A wheeled vacuum machine stands on four feet and rolls on four castors. At each lower corner of its frame, one part joins the post to two rails and holds the castor. Sizes in mm, from the post's axis and the frame's underside, with x and y along the rails.

- Post and rails are 40 wide and flush below. The post's core has an M8 thread, 14 deep. The rails start at 20 along +x and +y; slots on their centrelines take M6 nuts.
- Castor: swivel axis at (70, 70), wheel trailing 22 behind it, top plate 62 square with four holes of 6.6, 48 apart each way, 81 high in all.
- The levelling foot's socket, 38 across, bears on the part from below at (0, 0); its M8 screw goes on into the post.
- Parked, the frame's underside is 95 above the floor and the wheels hang 2 clear.
- The loaded machine, 229 kg, may rock on two opposite castors: 1.12 kN each.
- Dry rooms; 120 a year.

The heights settle the thickness: 95 - 81 - 2 = 12 mm. What remains is whether 12 mm is strong enough, since the castor pushes inside the corner, where no rail lies above it.

The plate is 125 mm square and reaches to 105 along each rail. Between the ends of those two contact strips it spans 120 mm. With its wheel trailing sideways, the castor bends it there with 1,120 x (120 / 4 + 22 / 2) = 45,900 N mm. The section across, less two castor holes, is about 106 wide: 106 x 12² / 6 = 2,540 mm³, so 18 MPa. Aluminium 6061 carries that easily.

The square also ends 4 mm beyond the castor's top plate, which therefore bears on its whole face.

The post's hole is 9 mm, for the M8 screw that holds foot and plate together. Two holes of 6.6 at 85 mm take screws into the rails' slots. The castor's four holes are tapped M6, so no nuts have to be held above the plate.

It is milled from plate and anodised black.

The part in OpenSCAD (millimetres):

```openscad
// Corner plate. The post's axis is the origin; the rails run along +x and +y.

$fn = 96;

CLEAR_6 = 6.6;
CLEAR_8 = 9;
PROFILE = 40;
HALF = PROFILE / 2;
// corner plate; its screws from the post's axis
CORNER = 125;
CORNER_T = 12;
CORNER_SCREW = 85;
CORNER_R = 6;
CASTOR_IN = 70;
CASTOR_HOLES = 48;
CASTOR_D = 6;
eps = 0.01;

module rounded_square(size, r) {
    offset(r = r)
        square(size - 2 * r, center = true);
}

module hole(d) {
    translate([0, 0, -CORNER_T - eps])
        cylinder(d = d, h = CORNER_T + 2 * eps);
}

module plate() {
    difference() {
        translate([CORNER / 2 - HALF, CORNER / 2 - HALF, -CORNER_T])
            linear_extrude(height = CORNER_T)
                rounded_square(CORNER, CORNER_R);

        hole(CLEAR_8);

        for (p = [[CORNER_SCREW, 0], [0, CORNER_SCREW]])
            translate(p) hole(CLEAR_6);

        for (x = [-1, 1], y = [-1, 1])
            translate([CASTOR_IN + x * CASTOR_HOLES / 2, CASTOR_IN + y * CASTOR_HOLES / 2])
                hole(CASTOR_D);
    }
}

plate();
```
